- Back of a pallet wrapper's film carriage; hangs everything on a lift trolley. Keep it light, as it rides high.
- Datum: mast centre line and underside of the floor plate; x to the left, z up, mm.
- Trolley: four M8 at x ±103, z 162 and 262.
- Eight M6 heads, 10 across, stand up from the trolley at x ±56, z 76, 108, 316, 348. They shift ±2.5 sideways when adjusted, with the carriage on.
- Floor and top plates, 10 thick, x -192 to 138, meet the rear face at z 0 and 536, with M5 threads in their edges.
- Round 20 mm connector at x 51, z 407.
- A motor controller in a 68 x 250 box goes on the right, beyond x -240, z 423 to 673, with a photocell on the front near x -300, z 456.
- Worst load: 11 kN downward when a fall is caught (estimate). With the film reel at x 313, it acts near x 75 and some 115 behind the plate.
- 300 a year.

One flat plate can carry all of this, so I laser-cut it from 8 mm 6061-T6, which weighs a third of steel. The two carriage walls are welded to it. Floor and top are only screwed on, through four 5.5 mm holes each, so their bearing seats never see welding heat.

The main field is 330 x 546 mm, as the two plates ask. An ear at the upper right, reaching to x -312, holds the controller box and the photocell clear of the film rollers. It has a slot of 62 x 22 mm.

The M6 heads sit inside 18 mm holes. A 10 mm head that moves 5 mm needs 15 mm, which leaves 1.5 mm at each side, and a key reaches the screws without taking the carriage off.

In a caught fall each M8 screw takes 11 / 4 = 2.8 kN. As the load acts 75 mm to the left, the left two take 11 x 75 x 103 / (4 x (103² + 50²)) = 1.6 kN more downward and 0.8 kN sideways, 4.4 kN in all. That presses on the hole with 4,400 / (8 x 8) = 69 MPa, well within the alloy. The load also tips the carriage over the trolley's lower edge, 100 mm below the lower screws, and pulls on the upper two with 11 x 115 x 200 / (2 x (200² + 100²)) = 2.5 kN each, which is little for an M8. The plate is powder coated after welding.

CAD program (FreeCAD, mm):

```python
"""Carriage back, drawn lying flat.

x points to the left and y up, measured from the ground: the brief's z 0 is y = 338 here. The rear face lies on z = 0, the front on z = 8.
"""

import math
import FreeCAD as App
import Part
from FreeCAD import Vector

SIDES = (1, -1)  # left, right
PLATE = 8
TROLLEY_Z = (400, 700)
SLIDER_LONG = 60
SLIDER_SETTING = 5
CARRIAGE_SCREWS = [(s * 103, z) for s in SIDES for z in (500, 600)]  # a driver reaches them past the rollers
CARRIAGE_X = (-192, 138)
CARRIAGE_Z, CARRIAGE_T = (348, 874), 10  # the room between its two plates, and their thickness
EAR_X, EAR_Z = (-312, -197), (760, 1012)
EAR_SLOT_AT, EAR_SLOT = (-228, 849), (62, 22)
EDGE_SCREWS_X = [-170 + 96 * k for k in range(4)]
PLUG_AT = (51, 745)
STRETCH_DRIVER, STRETCH_DRIVER_Z = (98, 56, 35), 912
EAR = 7
CLEAR = {3: 3.4, 4: 4.5, 5: 5.5, 6: 6.6, 8: 9, 10: 11, 12: 13}  # clearance holes for screws


def outline(corners):
    """A closed wire through corners (x, y) or (x, y, radius)."""
    points, ends, edges = [Vector(c[0], c[1], 0) for c in corners], [], []
    for k, corner in enumerate(corners):
        p, r = points[k], corner[2] if len(corner) > 2 else 0
        a, b = points[k - 1] - p, points[(k + 1) % len(points)] - p
        a.normalize()
        b.normalize()
        half = math.acos(max(-1, min(1, a.dot(b)))) / 2
        reach = r / math.tan(half)
        middle = None
        if r:
            inward = a + b
            inward.normalize()
            middle = p + inward * (r / math.sin(half) - r)
        ends.append((p + a * reach, middle, p + b * reach))
    for (start, middle, end), following in zip(ends, ends[1:] + ends[:1]):
        if middle is not None:
            edges.append(Part.Arc(start, middle, end).toShape())
        if (following[0] - end).Length > 1e-6:
            edges.append(Part.LineSegment(end, following[0]).toShape())
    return Part.Wire(edges)


def holes(d, points):
    """Cutters for round holes through the plate."""
    return [Part.makeCylinder(d / 2, PLATE + 2, Vector(x, y, -1)) for x, y in points]


def slot(at, size):
    """Cutter for an upright slot through the plate, size (overall length, width)."""
    x, y = at
    r = size[1] / 2
    h = size[0] / 2 - r
    a, b = Vector(x + r, y - h, -1), Vector(x + r, y + h, -1)
    c, d = Vector(x - r, y + h, -1), Vector(x - r, y - h, -1)
    wire = Part.Wire([
        Part.LineSegment(a, b).toShape(),
        Part.Arc(b, Vector(x, y + h + r, -1), c).toShape(),
        Part.LineSegment(c, d).toShape(),
        Part.Arc(d, Vector(x, y - h - r, -1), a).toShape(),
    ])
    return Part.Face(wire).extrude(Vector(0, 0, PLATE + 2))


SLIDER_Z = (TROLLEY_Z[0] + SLIDER_LONG / 2, TROLLEY_Z[1] - SLIDER_LONG / 2)
SLIDER_SCREW_X, SLIDER_SCREW_Z = 56, 16
SLIDER_SCREWS = [(s * SLIDER_SCREW_X, z + t * SLIDER_SCREW_Z) for s in SIDES for z in SLIDER_Z for t in SIDES]
FLOOR_Z = CARRIAGE_Z[0] - CARRIAGE_T
TOP_Z = CARRIAGE_Z[1] + CARRIAGE_T
EDGE_SCREWS = [(x, z + CARRIAGE_T / 2) for z in (FLOOR_Z, CARRIAGE_Z[1]) for x in EDGE_SCREWS_X]
BOX_WIDE = 68
BOX_MID = (EAR_X[0] + 1 + BOX_WIDE / 2, sum(EAR_Z) / 2)
BOX_PILLARS = [(BOX_MID[0], BOX_MID[1] + t * 100) for t in SIDES]
STRETCH_DRIVER_SCREWS = [(BOX_MID[0], STRETCH_DRIVER_Z + t * (STRETCH_DRIVER[0] / 2 + EAR)) for t in SIDES]
PHOTOCELL_SCREWS = [(EAR_X[0] + 12, 794 + t * 12) for t in SIDES]
PHOTOCELL_LEAD = (EAR_X[0] + 16, 836)

x0, x1 = CARRIAGE_X
back = Part.Face(outline([(x0, FLOOR_Z), (x1, FLOOR_Z), (x1, TOP_Z), (EAR_X[1], TOP_Z), (EAR_X[1], EAR_Z[1], 4), (EAR_X[0], EAR_Z[1], 4), (EAR_X[0], EAR_Z[0], 4), (x0, EAR_Z[0], 10)])).extrude(Vector(0, 0, PLATE))
cutters = holes(CLEAR[8], CARRIAGE_SCREWS)
cutters += holes(CLEAR[5], EDGE_SCREWS)
cutters += holes(13 + SLIDER_SETTING, SLIDER_SCREWS)
cutters += holes(20.3, [PLUG_AT])
cutters += holes(4, BOX_PILLARS + STRETCH_DRIVER_SCREWS)
cutters += holes(3, PHOTOCELL_SCREWS)
cutters += holes(9, [PHOTOCELL_LEAD])
cutters.append(slot(EAR_SLOT_AT, EAR_SLOT))
back = back.cut(cutters)

result = back
Part.show(result)
```
